A floor robot charges through two of these at its tail: 20 V, 0.5 A, in air that is sometimes damp. We need 400,000 a year.

Take x = 0 at the outer skin, positive inward, and z = 0 at the underside of the 2 mm deck. The skin rises to z 8. The deck has a slot from x 16 to 17.5, 14.4 mm wide. A removable tank slides past below at z −1.3, and a cover lies above the deck at z 6.

The dock's sprung pad is 4.4 mm wide, spans z −0.5 to 10.5, and presses on the skin side with 1 to 2 N. It may arrive 4 mm off to either side. The skin is round, and the pad's flat face meets it 17° askew. The charging lead is soldered on above the deck, inboard. The piece must hold itself in place.

Current has to get from the outer skin to a lead above the deck, past a tank that leaves 1.3 mm underneath. A U of 0.5 mm strip does this in one piece. Its back lies under the deck and leaves 0.8 mm for the tank.

For that, the plastic's designer is asked for 0.5 mm chamfers on its lower edges at x 0 and x 16, before the piece is made. These edges are drawn sharp. Left so, they would meet the U's inside bends and hold the back up to 0.5 mm low, only 0.3 mm from the tank. The chamfers are as large as the bends' inside radius, so with them the back will lie flat against the deck.

The U is 17 mm long outside, so 16 mm inside, the distance from skin to slot. One leg lies on the skin as the contact face. The other comes up through the slot for soldering. Both are 6 mm high and end at z 5.5, under the cover.

When the robot parks 4 mm off, the pad reaches 4 + 2.2 = 6.2 mm to one side. At 14 mm wide and 17° askew, the face reaches 7 × cos 17° = 6.7 mm, so the whole pad stays in front of it. The two touch along one upright edge of the pad, about 5 mm long, which is enough for 0.5 A.

Brass C260 conducts, solders and bends to the 0.5 mm inside radius. Nickel plating protects it from damp. A progressive die suits 400,000 a year and closes the legs a little past square, so that they grip the plastic.

CAD program (CadQuery, mm):

```python
"""Robot contact."""

import cadquery as cq

CONTACT_T = 0.5

CLIP_SPAN, CLIP_WIDE, CLIP_LEG = 17, 14, 6.5  # the robot's contact


def contact(span, leg, wide):
    """A U of strip, as fitted: its back lies on z = 0 from x = 0 to span, and its legs rise. This origin is at x -0.5, z -0.5 of the brief."""
    corner = 2 * CONTACT_T
    inside = (
        cq.Workplane("XY", origin=(CONTACT_T, 0, CONTACT_T))
        .box(span - 2 * CONTACT_T, wide, leg - CONTACT_T, centered=(False, True, False))
        .edges("|Y and <Z")
        .fillet(CONTACT_T)
    )
    return (
        cq.Workplane("XY")
        .box(span, wide, leg, centered=(False, True, False))
        .edges("|Y and <Z")
        .fillet(corner)
        .cut(inside)
    )


result = contact(CLIP_SPAN, CLIP_LEG - CONTACT_T, CLIP_WIDE)
```
